On a network switch's power module, a tug on the mains cord must not pull the plug out. This part holds the cord on the module's steel handle shelf.

Datum in mm: x from the middle of the shelf's hole pattern, y back from the module's face (minus is forward), z up from the shelf.
- The shelf is 1 thick, with four 2.8 holes at x ±14.5, y -34 and -26, countersunk to 4.2 underneath. Nothing may stand out below.
- A folded lip ends at y -37.2; fingers need the space behind y -21.5.
- The plug, centred at x 23.6, passes with its underside 12 above the shelf.
- The cord is 7.5 thick, and is put in and taken out by hand without tools.
- Flame-retardant; 100,000 a year.

Friction can hold a cord if the cord has to bend, so I weave it under three hooks that face opposite ways. They are moulded in one piece with a 54 x 14.9 plate, in flame-retardant PC-ABS, which is tough enough for hooks that get knocked.

The side hooks are 11.8 high, 0.2 under the plug. With arms 2 thick and a lane sunk 0.7 into the 1.9 plate, 8.6 is left for the cord. Bevels under their tips help it in. The middle hook is 13 high and opens to the rear. Two ribs inside it, against the gussets on the side hooks' posts, set a 7.5 cord about 3 aside.

The plate is open under each hook, so the mould's core rises through it and no slides are needed. Draft is 1 degree on the hooks.

Four 2.6 pegs go through the shelf and are melted into its countersinks. That leaves the underside flush and needs no screws.

CAD program (FreeCAD, mm):

```python
"""Cord retainer. With its pegs staked; given a length, they are straight, as moulded."""

import math

import FreeCAD as App
import Part
from FreeCAD import Vector

SHEET = 1
RETAINER_W = 54
RETAINER_Y = (-36.9, -22)
RETAINER_T = 1.9
HOOK_PITCH, HOOK_T, SIDE_HOOK_W, MID_HOOK_W = 21.6, 2, (8.4, 7.2), (12.2, 10.8)
HOOK_H, MID_HOOK_H = 11.8, 13  # a moulded C15 plug, 19 high, passes over the right hook
LANE_Y, LANE_DEPTH, LEAD_IN = (-34.2, -23.5), 0.7, (2.5, 0.9)  # a sunk lane and bevelled tips let in cords to 8.4 across
SIDE_TIP_Y, MID_TIP_Y, MID_BACK_Y, GUSSET_Y, GUSSET_W = -33.2, -22.4, -35.2, -28.6, 10.6
MID_BACK_T, MID_RIB_Y, MID_RIB_T, MID_RIB_PITCH = 2.6, -31.2, 1.4, 5.5  # two ribs in the middle hook bend the cord aside
PEG_X, PEG_YS, PEG_D, PEG_HOLE, PEG_HEAD = 14.5, (-34, -26), 2.6, 2.8, 4.2  # staked flush under the handle
DRAFT = 1


def peg_places():
    return [(side * PEG_X, y) for side in (-1, 1) for y in PEG_YS]


def hook_plan(x, root, tip, widths, z):
    """The outline of a hook, seen from above."""
    return [
        Vector(x - widths[0] / 2, root, z),
        Vector(x - widths[1] / 2, tip, z),
        Vector(x + widths[1] / 2, tip, z),
        Vector(x + widths[0] / 2, root, z),
    ]


def polygon_face(points):
    return Part.Face(Part.makePolygon(points + [points[0]]))


def drafted(x, root, tip, widths, height, draft, z=0):
    """A block on a hook's outline at z, narrowing along its height; a negative height goes down."""
    inset = abs(height) * math.tan(math.radians(draft))
    step = math.copysign(inset, tip - root)
    slope = (widths[1] - widths[0]) / 2 / (tip - root)
    side = inset * math.hypot(1, slope)
    end_widths = (widths[0] + 2 * (slope * step - side), widths[1] - 2 * (slope * step + side))
    start = hook_plan(x, root, tip, widths, z)
    end = hook_plan(x, root + step, tip - step, end_widths, z + height)
    faces = [polygon_face(start), polygon_face(end)]
    for i in range(4):
        faces.append(polygon_face([start[i - 1], start[i], end[i], end[i - 1]]))
    shell = Part.Shell(faces)
    if shell.Volume < 0:  # the faces must look outward
        shell.reverse()
    return Part.Solid(shell)


def across(profile):
    """A (y, z) profile extruded over the whole width and beyond."""
    return polygon_face([Vector(-RETAINER_W, y, z) for y, z in profile]).extrude(Vector(2 * RETAINER_W, 0, 0))


def top_edges(shape, height):
    return [e for e in shape.Edges if all(abs(v.Z - height) < 1e-4 for v in e.Vertexes)]


def round_front(shape, height, radius):
    """Rounds the front edge of the top."""
    front = min(top_edges(shape, height), key=lambda e: e.CenterOfMass.y)
    return shape.makeFillet(radius, [front])


def hook_cores():
    """The room under each hook, open downward through the plate."""
    under, mid_under, post = HOOK_H - HOOK_T, MID_HOOK_H - HOOK_T, RETAINER_Y[1] - HOOK_T - 0.2
    ribs = [
        drafted(x, MID_BACK_Y, MID_RIB_Y, (MID_RIB_T, MID_RIB_T), -mid_under, DRAFT / 2, mid_under)
        for x in (-MID_RIB_PITCH / 2, MID_RIB_PITCH / 2)
    ]
    core = drafted(
        0, MID_TIP_Y + 0.6, MID_BACK_Y + MID_BACK_T, [w + 0.6 for w in MID_HOOK_W], mid_under, DRAFT
    )
    core = round_front(core, mid_under, 3)
    for rib in ribs:
        core = core.cut(rib)
    cores = [core]
    arm = across([
        (SIDE_TIP_Y, under + LEAD_IN[1]),
        (SIDE_TIP_Y + LEAD_IN[0], under),
        (0, under),
        (0, HOOK_H),
    ])
    for x in (-HOOK_PITCH, HOOK_PITCH):
        core = drafted(
            x, post, SIDE_TIP_Y - 0.6, [w + 0.4 for w in SIDE_HOOK_W], under + LEAD_IN[1], DRAFT
        ).cut(arm).removeSplitter()
        corner = Vector(x, post, under)
        edge = min(core.Edges, key=lambda e: e.CenterOfMass.distanceToPoint(corner))
        cores.append(core.makeFillet(0.8, [edge]))
    return cores


peg_length = None

lane = across([
    (LANE_Y[0], RETAINER_T),
    (LANE_Y[0] + LANE_DEPTH, RETAINER_T - LANE_DEPTH),
    (LANE_Y[1] - LANE_DEPTH, RETAINER_T - LANE_DEPTH),
    (LANE_Y[1], RETAINER_T),
])
retainer = drafted(0, RETAINER_Y[0], RETAINER_Y[1], (RETAINER_W, RETAINER_W), RETAINER_T, DRAFT).cut(lane)

gusset_slope = across([
    (GUSSET_Y, RETAINER_T),
    (RETAINER_Y[1] - HOOK_T, HOOK_H - HOOK_T),
    (GUSSET_Y, HOOK_H - HOOK_T),
])
for x in (-HOOK_PITCH, HOOK_PITCH):  # side hooks: post at the rear, arm to the front
    hook = drafted(x, RETAINER_Y[1], SIDE_TIP_Y, SIDE_HOOK_W, HOOK_H, DRAFT)
    hook = hook.makeFillet(0.9, top_edges(hook, HOOK_H))
    # a gusset on each side of the post
    gusset = drafted(
        x, GUSSET_Y, RETAINER_Y[1], (GUSSET_W, GUSSET_W), HOOK_H - HOOK_T, DRAFT / 2
    ).cut(gusset_slope)
    retainer = retainer.fuse(hook).fuse(gusset)

# middle hook: round back at the front, arm to the rear
hook = drafted(0, MID_TIP_Y, MID_BACK_Y, MID_HOOK_W, MID_HOOK_H, DRAFT)
hook = round_front(hook, MID_HOOK_H, 3 + HOOK_T)
retainer = retainer.fuse(hook).removeSplitter()
for core in hook_cores():
    retainer = retainer.cut(core)

length = peg_length or SHEET
for x, y in peg_places():
    retainer = retainer.fuse(Part.makeCylinder(PEG_D / 2, length, Vector(x, y, -length)))
    if not peg_length:
        head = Part.makeCone(PEG_HEAD / 2, PEG_HOLE / 2, (PEG_HEAD - PEG_HOLE) / 2, Vector(x, y, -SHEET))
        retainer = retainer.fuse(head)

result = retainer.removeSplitter()
Part.show(result)
```
